A rubber track is tensioned by moving its front axle, which carries an M10 threaded stud that runs level along the outer face of a steel track beam, its centre 11 mm off that face. We need the fixed abutment on the beam that the stud's two nuts clamp from either side, with a 20 mm washer under one of them; in reverse the track pushes the stud lengthwise with up to 2.7 kN. Axle and stud are one unit and go in sideways from outside, in mud and wet; 600 abutments a year.

The stud arrives from the side, so a closed hole would make assembly impossible. The lug therefore has an 11 mm slot that is open outward: the stud drops in with its axle, and the nuts then lock it.

It is a plate of 22 × 32 mm, laser-cut from 6 mm S235, bevelled along its straight edge, tumbled and welded to the beam by that edge. The slot's round end is centred 11 mm from that edge, on the stud.

The push bends the plate about its welded root: 2,700 N × 11 mm = 29.7 N m on a section of 32 × 6 mm gives 155 MPa, against a yield of 235. The height of 32 mm also leaves 10.5 mm of steel on each side of the slot for nut and washer to bear on.

The root has no room for fillets along its whole length: the washer comes within 1 mm of the beam and the nut's corners within 1.8 mm. Fillets of 4 mm that kept clear of them would be 8 mm long, two on each face. Less a throat's length at either end for start and crater, only 2.4 mm of each would count. They would take the 29.7 N m as a pull and a push 6 mm apart: 4,950 N on 4.8 × 2.8 mm of throat, or 368 MPa, far above the yield.

The straight edge is therefore bevelled by 2.5 mm at 45° on both faces. The bevels are welded full along all 32 mm and ground flush, since nut and washer reach over them. The 1 mm left between them lies in the middle of the thickness, where bending hardly loads it: even if it doesn't fuse, the weld carries the same 155 MPa as the plate.

The outer corners are rounded by 3 mm.

CAD program (OpenSCAD, mm):

```openscad
// Tension lug. The origin lies on the stud's axis: X points away from the beam, whose outer face is at X = -11, and Z runs along the stud.

$fn = 96;

CLEAR = 11;  // clearance hole for the stud
THICK = 6;
TRACK_X = 548;
BEAM_HALF = 62;
BEAM_OUT = TRACK_X + BEAM_HALF;
STUD_D = 10;
STUD_X = BEAM_OUT + THICK + STUD_D / 2;
BEVEL = 2.5;  // on both faces of the root: the weld fills it and is ground flush, under nut and washer

reach = STUD_X - BEAM_OUT;
outer = 11;
width = 32;
corner_r = 3;
eps = 0.01;

module outline() {
    hull() {
        translate([-reach, -width / 2])
            square([reach, width]);
        for (y = [-1, 1])
            translate([outer - corner_r, y * (width / 2 - corner_r)])
                circle(corner_r);
    }
}

module slot() {
    hull()
        for (x = [0, 20])
            translate([x, 0])
                circle(d = CLEAR);
}

// Cuts the lower edge of the root
module bevel() {
    rotate([90, 0, 0])
        linear_extrude(width + 2, center = true)
            polygon([
                [-reach - eps, -eps],
                [-reach + BEVEL + eps, -eps],
                [-reach - eps, BEVEL + eps]
            ]);
}

difference() {
    linear_extrude(THICK)
        difference() {
            outline();
            slot();  // open, so that the stud drops in with its axle
        }
    bevel();
    translate([0, 0, THICK])
        mirror([0, 0, 1])
            bevel();
}
```
